Before two heated shoes seal it down, cover tape turns round a free roller and is laid on the carrier tape. Design that roller; its axle and holders exist. All sizes are in mm.

- Axle: fixed, stainless steel, 7.96 in diameter, held between two faces 95.5 apart.
- Below: the track's rails, 7 under the axis. One of them slides beneath the roller when the width is changed.
- Above: the cover tape's side guides, 10 over the axis.
- Cover tape: up to 65.5 wide, at 150 mm/s, pulled with 1 N. The roller therefore carries 2 N at most.
- No lubricant: it would reach the tape and spoil the seal.
- Heat: a heater block at up to 200 °C begins 24 from the axis.
- 120 machines a year, one roller each.

With only 2 N to carry and no grease allowed, a plain acetal tube running directly on the steel axle is enough. Acetal slides dry on steel, and ball bearings would only add parts.

The outside is 11 in diameter. That leaves 1.5 over the moving rail and 4.5 under the side guides, and a wall of 1.45 round the bore. At 150 mm/s the roller makes 150 / (π × 11) = 4.3 turns a second.

The bore is 8.1, which gives 0.14 of play on the axle. The length is 95.1, 0.4 less than the space between the holders. Acetal grows by about 0.11 mm per metre and kelvin, so this covers a rise of some 38 K. How warm the roller gets beside the heater block is still to be tested.

It is made from ground rod, faced and drilled from both ends, so that each drill goes only half of the 95 deep.

CAD program (FreeCAD, mm):

```python
"""Guide roller."""

import FreeCAD as App
import Part
from FreeCAD import Vector

REAR_Y = 10
RAIL = 20
GUIDE_END_Y = -65.5
SLIDE_ROD_D = 8
GUIDE_ROLLER_D = 11

GUIDE_SPAN = REAR_Y + RAIL - GUIDE_END_Y

length = GUIDE_SPAN - 0.4
bore = SLIDE_ROD_D + 0.1
edge = 0.3

# both outer ends chamfered
piece = Part.makeCylinder(GUIDE_ROLLER_D / 2, length)
piece = piece.makeChamfer(edge, [e for e in piece.Edges if isinstance(e.Curve, Part.Circle)])

result = piece.cut(Part.makeCylinder(bore / 2, length + 2, Vector(0, 0, -1)))
Part.show(result)
```
